This is the half of a cylinder's through rod that carries the piston parts. Datum: the shoulder they bear on.

Toward the middle, two aluminium rings with 5 mm bores fill the first 14 mm. Then comes the other rod half: a 5 mm socket, 4.3 mm deep, followed by M4 thread to 9.8 mm from its face. The joint must clamp the rings against a 450 N pull.

Outward, the rod slides in an 8 mm H7 bearing with a rubber lip seal. Drawn in, the seal's groove ends 17.4 mm from the shoulder and the cylinder's end face lies at 21.2 mm. The machine leaves room to 30 mm. The customer screws a 0.6 kg load into the tip with an M4 screw needing 8 mm of full thread, and must be able to hold the rod with a spanner. Dry air, greased; 5,000 a year.

A sliding seal wants a hard-wearing, rustproof, ground surface, so I turn the rod from cold-drawn stainless 303 and grind the shank to 7.97 mm.

The 4.97 mm spigot is 16 mm long: 14 for the rings and 2 to pilot in the other half. The M4 stud goes on for 7.5 mm and reaches 5.2 mm into the other half's thread. Its thread runs out on a plain shank, because a relief groove would weaken it. At 1.8 N m it clamps with about 1.8 / (0.25 × 0.004) = 1800 N, or 205 MPa in tension on 8.78 mm², and well above the 450 N pull.

The tip ends at 24.5 mm, 3.3 mm outside the cylinder when drawn in. Its flats are 6 mm across and 3.5 mm long. The ramp behind them starts at 19.3 mm, so it never reaches the seal. The tip is chamfered at 30 degrees to pass the seal in assembly.

The part in CadQuery (millimetres):

```python
"""Rod A. Its spigot carries spacer and piston, pilots in rod B and ends in an M4 stud."""

import math
import cadquery as cq

ROD = 8
STROKE = 10  # +1.0 / 0
M4, M4_PITCH, M4_DRILL = 4, 0.7, 3.3
DRILL_POINT = 140
TAP_LEAD = 1.5
TAP_ROOM = 1.5  # pitches of drilled hole under a tap's tip
THREAD_MOUTH = 0.2  # countersink beyond the major diameter
EDGE_BREAK = 0.15
BODY_L = 46
PISTON_L = SPACER_L = 7
SPIGOT = 5  # H7 in piston, spacer and rod B
STACK_L = PISTON_L + SPACER_L
ROD_D = ROD - 0.03  # f8, runs in the collars' H7 bores
ROD_IN = 3.5  # a tip's projection at the end of the nominal stroke
ROD_L = (BODY_L + STROKE + 2 * ROD_IN - STACK_L) / 2
TIP_CHAMFER_L = 0.8
TIP_RAMP = 30  # degrees, of the tip's chamfer and behind the flats
FLATS_AF, FLATS_L = 6, 3.5
TIP_THREAD_L = 8  # full thread, M4 x 0.7
TIP_TAP_L = TIP_THREAD_L + TAP_LEAD * M4_PITCH
TIP_DRILL_L = TIP_TAP_L + TAP_ROOM * M4_PITCH
SPIGOT_D = SPIGOT - 0.03
PILOT_L = 2  # of the spigot, inside rod B
SPIGOT_L = STACK_L + PILOT_L
STUD_L = 7.5  # M4 x 0.7, beyond the pilot
STUD_CONE = (SPIGOT_D - M4) / 2  # 45 degrees, from the pilot down to the stud
STUD_CHAMFER = 0.5


def tan(degrees):
    return math.tan(math.radians(degrees))


def turned(*points):
    """A half section of (radius, z) points, revolved about Z."""
    return cq.Workplane("XZ").polyline(points).close().revolve(360, (0, 0), (0, 1))


def tapped_hole(d, drill, tap_l, drill_l, point=DRILL_POINT, mouth=THREAD_MOUTH):
    """The room of a blind tapped hole that runs down from z = 0."""
    countersink = [(d / 2, -mouth)] if mouth else []
    return turned((0, 0), (0, -drill_l - drill / 2 * tan(90 - point / 2)), (drill / 2, -drill_l), (drill / 2, -tap_l),
                  (d / 2, -tap_l), *countersink, (d / 2 + mouth, 0))


def rod_shank():
    """What both rods share: the ground shank, and the tip with its chamfer, wrench flats and M4 thread."""
    root, out = ROD_L - FLATS_L, ROD / 2 + 1
    thread = tapped_hole(M4, M4_DRILL, TIP_TAP_L, TIP_DRILL_L)
    shank = turned((0, 0), (ROD_D / 2 - EDGE_BREAK, 0), (ROD_D / 2, EDGE_BREAK), (ROD_D / 2, ROD_L - TIP_CHAMFER_L),
                   (ROD_D / 2 - TIP_CHAMFER_L * tan(TIP_RAMP), ROD_L), (0, ROD_L))
    flat = (
        cq.Workplane("XZ")
        .polyline([(FLATS_AF / 2, ROD_L), (FLATS_AF / 2, root),
                   (out, root - (out - FLATS_AF / 2) / tan(TIP_RAMP)), (out, ROD_L)])
        .close()
        .extrude(ROD / 2, both=True)
    )
    return shank.cut(flat).cut(flat.mirror("YZ")).cut(thread.translate((0, 0, ROD_L)))


end = -SPIGOT_L - STUD_L
spigot = turned((0, 0), (0, end), (M4 / 2 - STUD_CHAMFER, end), (M4 / 2, end + STUD_CHAMFER),
                (M4 / 2, -SPIGOT_L - STUD_CONE), (SPIGOT_D / 2, -SPIGOT_L), (SPIGOT_D / 2, 0))

result = rod_shank().union(spigot)
```
